The last stage of a planetary gearbox hands its torque to a bevel pinion through this part. Take the face toward the planets as zero. Three planets, 10 mm wide, end 0.2 mm behind it and turn on pins of 5.96 x 16 mm, 12.5 mm off the axis at 0, 118.8 and 241.2 degrees. The ring gear round them is 40.9 mm over its tooth tips, and a fixed flange starts at 7 mm. Two 6001 bearings with a 3 mm spacer fill 10 to 29 mm. The pinion, bored 12 mm for a 4 x 4 x 16 key, occupies 30 to 53 mm and is drawn back by an M4 screw. Torque is 8 Nm, 12 at peak, both ways; bending just ahead of the bearings is 6.4 Nm, 9.6 at peak. 5,000 a year.

Making planet carrier and shaft in one piece leaves no joint to carry 12 Nm. It is turned from heat-treated 42CrMo4, and the seats are ground.

The carrier disc is 38 x 6.5 mm, 1.4 mm clear of the ring's teeth and 0.5 mm short of the flange. Its pin holes are reamed to 5.93 mm, a 0.03 mm press, with 3.5 mm of steel outside them. A 16 mm shoulder stops the rear bearing at 10 mm.

The bearing journal is 12.006 mm. From 30 mm the shaft drops to 11.97 mm, so the pinion slides on. A circlip in a groove of 11.5 mm diameter keeps the bearings on before the pinion is fitted. The groove is wider than the clip, so the end screw's clamp passes through to the inner rings. At peak this section sees 64 MPa in bending and 40 MPa in torsion, about 95 MPa combined, low for this steel.

The keyway is 2.5 mm deep, and the end has 11 mm of M4 thread.

The model, in OpenSCAD:

```openscad
// Output shaft. One piece with the second carrier.

$fn = 96;

PITCH = 0.7;  // metric coarse thread, M4
DRILL_POINT = 118;
EDGE = 0.3;  // broken edge
LEAD = 0.5;  // lead-in chamfer
SLIP = 0.04;  // on the diameter: off a spigot
PRESS = 0.03;  // on the diameter: onto a pressed piece where the faces are ground or reamed
K5 = 0.006;  // on a bearing journal
B6001 = [12, 28, 8, 17.1];
HOUSING_L = 97.5;
COVER_T = 6;
GASKET_GAP = 0.8;
INPUT_RIM = 2.5;
RING_L = 53;
OUTPUT_L = 10;
MODULE = 0.5;
SUN2_TEETH = 16;
PLANET2_TEETH = 34;
PLANET2_ANGLES = [0, 118.8, 241.2];
PLANET1_W = 8;
PLANET2_W = 10;
END_PLAY = 0.2;
WASHER_T = 0.5;
BUSH_BORE = 6;
PIN2 = [BUSH_BORE - SLIP, 16];  // ground under size for the bush's running clearance
CARRIER_D = 38;
CARRIER1_T = 5;
CARRIER2_T = 6.5;
FLANGE_SEAT_L = 10.5;
OUTPUT_PILOT_H = 3;
OUTPUT_LIP = 1.5;
SPACER_L = 3;
SHOULDER_D = 16;
SHAFT_L = 25;  // past the output face
SHAFT_THREAD = 11;  // end thread M4
SHAFT_DRILL = 14;
OUTPUT_KEY = [4, 16, 2.5];
KEY_END = 2.5;
SHAFT_CLIP = [11.5, 1.6, 1];
X_HOUSING = COVER_T + GASKET_GAP;
X_FLANGE = X_HOUSING + HOUSING_L + GASKET_GAP;
X_FACE = X_FLANGE + COVER_T;
X_RING = X_FACE + INPUT_RIM;
X_PLANET1 = X_RING + FLANGE_SEAT_L + WASHER_T + END_PLAY;
X_CARRIER1 = X_PLANET1 + PLANET1_W + END_PLAY;
X_STAGE_WASHER = X_CARRIER1 + CARRIER1_T + END_PLAY;
X_PLANET2 = X_STAGE_WASHER + WASHER_T + END_PLAY;
X_CARRIER2 = X_PLANET2 + PLANET2_W + END_PLAY;
X_OUTPUT = X_RING + RING_L;
X_COLLAR = X_OUTPUT + OUTPUT_L;
X_SHAFT_CLIP = X_COLLAR + OUTPUT_PILOT_H - OUTPUT_LIP;
X_OUTPUT_BEARING = X_SHAFT_CLIP - 2 * B6001[2] - SPACER_L;
X_PINION = X_SHAFT_CLIP + SHAFT_CLIP[2];
X_CLIP_GROOVE = X_SHAFT_CLIP - (SHAFT_CLIP[1] - SHAFT_CLIP[2]) / 2;  // wide both ways: the clip always enters, and passes the end screw's clamp on to the inner rings
X_SHAFT_END = X_COLLAR + SHAFT_L;
X_KEY = X_SHAFT_END - KEY_END - OUTPUT_KEY[1] / 2;
ORBIT2 = MODULE * (SUN2_TEETH + PLANET2_TEETH) / 2;
eps = 0.01;

// The room of a parallel key in a shaft of this diameter, on +X.
module keyseat(key, shaft, z) {
    width = key[0];
    length = key[1];
    depth = key[2];
    translate([shaft / 2 - depth, 0, z])
        rotate([90, 0, 90])
            linear_extrude(width)
                hull()
                    for (side = [-1, 1])
                        translate([0, side * (length - width) / 2])
                            circle(d = width);
}

// The room of a blind tapped hole, from its chamfered mouth at the origin downward.
module tapped_hole(size, pitch, thread, drilled) {
    core = (size - pitch) / 2;
    tip = core / tan(DRILL_POINT / 2);
    rotate_extrude()
        polygon([
            [0, EDGE],
            [size / 2 + 2 * EDGE, EDGE],
            [size / 2, -EDGE],
            [size / 2, -thread],
            [core, -thread],
            [core, -drilled],
            [0, -drilled - tip]
        ]);
}

PIN2_SEAT = PIN2[0] - PRESS;

// A reamed through hole for a planet's pin, chamfered at its mouth on z = 0.
module pin_hole(seat, depth) {
    bore = seat / 2;
    rotate_extrude()
        polygon([
            [0, -eps],
            [bore + EDGE + eps, -eps],
            [bore, EDGE],
            [bore, depth + eps],
            [0, depth + eps]
        ]);
}

OUTPUT_SHAFT_L = X_SHAFT_END - X_CARRIER2;
OUTPUT_R = (B6001[0] + K5) / 2;
PINION_R = (B6001[0] - PRESS) / 2;
CARRIER_R = CARRIER_D / 2;
SHOULDER_R = SHOULDER_D / 2;
Z_BEARING = X_OUTPUT_BEARING - X_CARRIER2;
Z_PINION = X_PINION - X_CARRIER2;
OUTPUT_SHAFT_SECTION = [
    [0, 0],
    [CARRIER_R - EDGE, 0],
    [CARRIER_R, EDGE],
    [CARRIER_R, CARRIER2_T - EDGE],
    [CARRIER_R - EDGE, CARRIER2_T],
    [SHOULDER_R, CARRIER2_T],
    [SHOULDER_R, Z_BEARING - EDGE],
    [SHOULDER_R - EDGE, Z_BEARING],
    [OUTPUT_R, Z_BEARING],
    [OUTPUT_R, Z_PINION],
    [PINION_R, Z_PINION + 0.1],
    [PINION_R, OUTPUT_SHAFT_L - LEAD],
    [PINION_R - LEAD, OUTPUT_SHAFT_L],
    [0, OUTPUT_SHAFT_L]
];

module clip_groove() {
    translate([0, 0, X_CLIP_GROOVE - X_CARRIER2])
        linear_extrude(SHAFT_CLIP[1])
            difference() {
                circle(d = SHOULDER_D);
                circle(d = SHAFT_CLIP[0]);
            }
}

difference() {
    rotate_extrude()
        polygon(OUTPUT_SHAFT_SECTION);
    clip_groove();
    keyseat(OUTPUT_KEY, B6001[0], X_KEY - X_CARRIER2);
    translate([0, 0, OUTPUT_SHAFT_L])
        tapped_hole(4, PITCH, SHAFT_THREAD, SHAFT_DRILL);
    for (angle = PLANET2_ANGLES)
        rotate([0, 0, angle])
            translate([ORBIT2, 0, 0])
                pin_hole(PIN2_SEAT, CARRIER2_T);
}
```
